Liquid leaves a drone's spray tank through this piece and goes to two pumps, 10 L/min each. Put the origin where the pumps' common axis, x, meets the outlet's axis, y, which points to the tank. A hollow M24 x 1.5 screw comes from the tank, reaching 17 mm in, and clamps a flat seal of 24 x 36 mm at y 42. The pump housings are glass-filled polypropylene, with sockets for a 30 mm spigot, 14 mm deep and widening from 30 mm at the seat to 30.3 mm at the mouth, that seat at x ±40. An M12 x 1 plug must drain this piece at its lowest point. The pumps hang from this piece alone, about 0.4 kg each, centred 100 mm from the middle, through 3 g landings. It stays full of farm chemical; 3,000 a year.

Pump joints that can't work loose are best welded, and a weld needs like plastics, so this is glass-filled polypropylene too. The run is 30 mm outside, like the pump sockets, with a 24.4 mm bore that narrows slightly toward the middle so that the cores pull out. At 3 g a pump bends it with 1.2 N m, under 1 MPa.

The last 14 mm of each end grows to 30.8 mm. At 30 mm the ends would slip into the sockets with up to 0.3 mm to spare, and a socket weld needs them about 0.5 mm too big, so that the melt is pressed together; otherwise the welds may leak or let a pump drop. At 30.8 mm they are 0.5 mm too big at a socket's mouth and 0.8 mm at its seat.

The neck widens to a 36 mm flange under the tank's seal. Opposite it, a boss takes the drain plug at the lowest point. Four slides form the four openings. The M24 and M12 threads are tapped afterwards, so no core has to unscrew.

CAD program (FreeCAD, mm):

```python
"""Outlet tee. The pump housings are socket-welded on along x, the tank lies toward +y."""

import math
import FreeCAD as App
import Part
from FreeCAD import Vector

BORE_DRAFT = 0.6
SIDES = (1, -1)
TEE_D = 30
TEE_BORE = 24
TEE_HALF = 40
TEE_RISE = 42
PUMP_COLLAR = 14  # depth of a pump's socket
WELD_STOCK = 0.8  # on the diameter, melted and pressed together in the socket
PROBE_D = 12
STUB_D = 24
STUB_PITCH = 1.5
STUB_L = 22
STUB_HEAD = 36


def tan(degrees):
    return math.tan(math.radians(degrees))


def peg(start, way, diameter, length, draft=0):
    """A round boss or hole from a point along a direction, narrowing by its draft."""
    if draft:
        return Part.makeCone(diameter / 2, diameter / 2 - length * tan(draft), length, start, way)
    return Part.makeCylinder(diameter / 2, length, start, way)


ORIGIN = Vector(0, 0, 0)
X = Vector(1, 0, 0)
Y = Vector(0, 1, 0)
moulded = False

neck = (TEE_D - 1) / 2
part = peg(X * -TEE_HALF, X, TEE_D, 2 * TEE_HALF)
bosses = [peg(X * (side * TEE_HALF), X * -side, TEE_D + WELD_STOCK, PUMP_COLLAR) for side in SIDES]
bosses += [
    peg(ORIGIN, Y, 2 * neck, TEE_RISE - 5),
    Part.makeCone(neck, STUB_HEAD / 2, 2, Y * (TEE_RISE - 5), Y),
    peg(Y * (TEE_RISE - 3), Y, STUB_HEAD, 3),
    peg(ORIGIN, Y * -1, PROBE_D + 7, TEE_D / 2 + 8),
]
part = part.multiFuse(bosses).removeSplitter()

for side in SIDES:
    part = part.cut(peg(X * (side * TEE_HALF), X * -side, TEE_BORE + 0.4, TEE_HALF, BORE_DRAFT))
part = part.cut(peg(Y * TEE_RISE, Y * -1, STUB_D - STUB_PITCH, TEE_RISE, BORE_DRAFT))
part = part.cut(peg(ORIGIN, Y * -1, PROBE_D - 2 * moulded, TEE_D, -BORE_DRAFT * moulded))
if not moulded:
    part = part.cut(peg(Y * TEE_RISE, Y * -1, STUB_D, STUB_L))
    part = part.cut(peg(Y * TEE_RISE, Y * -1, STUB_D - STUB_PITCH, STUB_L + 3 * STUB_PITCH))

result = part.removeSplitter()
Part.show(result)
```
